- The drum is the rotating shell of a hub-motor wheel, closed on one side. A separate cover shuts the other.
- Datum: wheel's middle plane, z toward the closed side.
- Magnet ring: 122 outside, 22 long, its inner end at z = 13.
- Stator and windings inside need 114 clear.
- Bearing: 35 outside, 11 wide, starting at z = 18. Its outer ring turns with the drum.
- Tyre: stretches onto a 138 rim, 36 wide, and needs a shoulder beside it.
- Cover: meets the drum at z = -18 with a 121.94 spigot, 3 deep, and six M4 screws on a 130 circle.
- Brake disc: floats on three 4 mm pins at radius 28.
- Load 640 N on the wheel, torque 10 N m, 139 rpm. Indoors.
- 200 needed a year.

Bearing, magnets and tyre must run true to each other, so I turn the drum in 6061-T6 in two chuckings. At 200 a year a casting would still need all these faces machined.

The rim is 138 outside and 122 inside, an 8 mm wall. That takes the magnet ring and leaves 2 mm each side of the M4 threads, tapped 10 deep. At z = 13 the bore steps down to 114, a shoulder that sets the magnets' position. A 144 flange, 3 mm higher than the rim, keeps the tyre from creeping off.

The end wall is 4 mm thick. A 44 mm boss on it holds the bearing over its full width, with a lip of 29 behind. The seat is 0.02 under size, because a ring that turns under load would creep in a loose one.

Three reamed 3.98 holes through the wall grip the brake's pins.

CAD program (CadQuery, mm):

```python
"""Drum. Drawn boss up; z = 0 is the wheel's middle plane."""

import math
import cadquery as cq

PRESS = 0.02
PITCH = {2.5: 0.45, 3: 0.5, 4: 0.7, 5: 0.8, 6: 1, 8: 1.25}
HUB_HALF, HUB_WALL, BOSS_D, BOSS_END, LIP_D = 18, 4, 44, 30.5, 29
BEARING_D = 35
BEARING_W = 11
RIM_D = 138
FLANGE_D = 144
YOKE_D = 122
ROOM_D = 114
COVER_SCREW_R = 65
STACK = (-12, 8)
BRAKE_PIN_HOLE = 3.98
BRAKE_PIN_R = 28


def polar(radius, angles):
    return [(radius * math.cos(math.radians(a)), radius * math.sin(math.radians(a))) for a in angles]


def turned(profile):
    """The solid of a profile of (diameter, z) corners about z."""
    return cq.Workplane("XZ").polyline([(d / 2, z) for d, z in profile]).close().revolve(360, (0, 0, 0), (0, 1, 0))


DRUM_TAP = 10


def tap_hole(size, depth):
    """A blind tapped hole along +z; its drill goes two pitches deeper."""
    core, end = round(size - PITCH[size], 1), depth + 2 * PITCH[size]
    return turned(((0, 0), (size, 0), (size, depth), (core, depth), (core, end), (0, end + 0.3 * core)))


HUB_FACE = HUB_HALF + HUB_WALL
BEARING_END = HUB_HALF + BEARING_W
HUB_OUTSIDE = ((LIP_D, BOSS_END), (BOSS_D - 2, BOSS_END), (BOSS_D, BOSS_END - 1), (BOSS_D, HUB_FACE + 3), (BOSS_D + 6, HUB_FACE), (FLANGE_D - 1, HUB_FACE),
               (FLANGE_D, HUB_FACE - 0.5), (FLANGE_D, HUB_HALF))
BEARING_SEAT = ((BEARING_D + 1, HUB_HALF), (BEARING_D - PRESS, HUB_HALF + 0.5), (BEARING_D - PRESS, BEARING_END), (LIP_D, BEARING_END))  # 35 N7: the outer ring turns, in aluminium
DRUM_RIM = ((RIM_D, HUB_HALF), (RIM_D, 0.5 - HUB_HALF), (RIM_D - 1, -HUB_HALF))
DRUM_BORE = ((YOKE_D + 1, -HUB_HALF), (YOKE_D, 0.5 - HUB_HALF), (YOKE_D, 1 - STACK[0]), (ROOM_D, 1 - STACK[0]), (ROOM_D, HUB_HALF))
COVER_SCREWS = polar(COVER_SCREW_R, range(0, 360, 60))
BRAKE_PINS = polar(BRAKE_PIN_R, range(0, 360, 120))

drum = turned(HUB_OUTSIDE + DRUM_RIM + DRUM_BORE + BEARING_SEAT)
for x, y in COVER_SCREWS:
    drum = drum.cut(tap_hole(4, DRUM_TAP).translate((x, y, -HUB_HALF)))
drum = (
    drum.copyWorkplane(cq.Workplane("XY", origin=(0, 0, HUB_FACE)))
    .pushPoints(BRAKE_PINS)
    .hole(BRAKE_PIN_HOLE)
)

result = drum
```
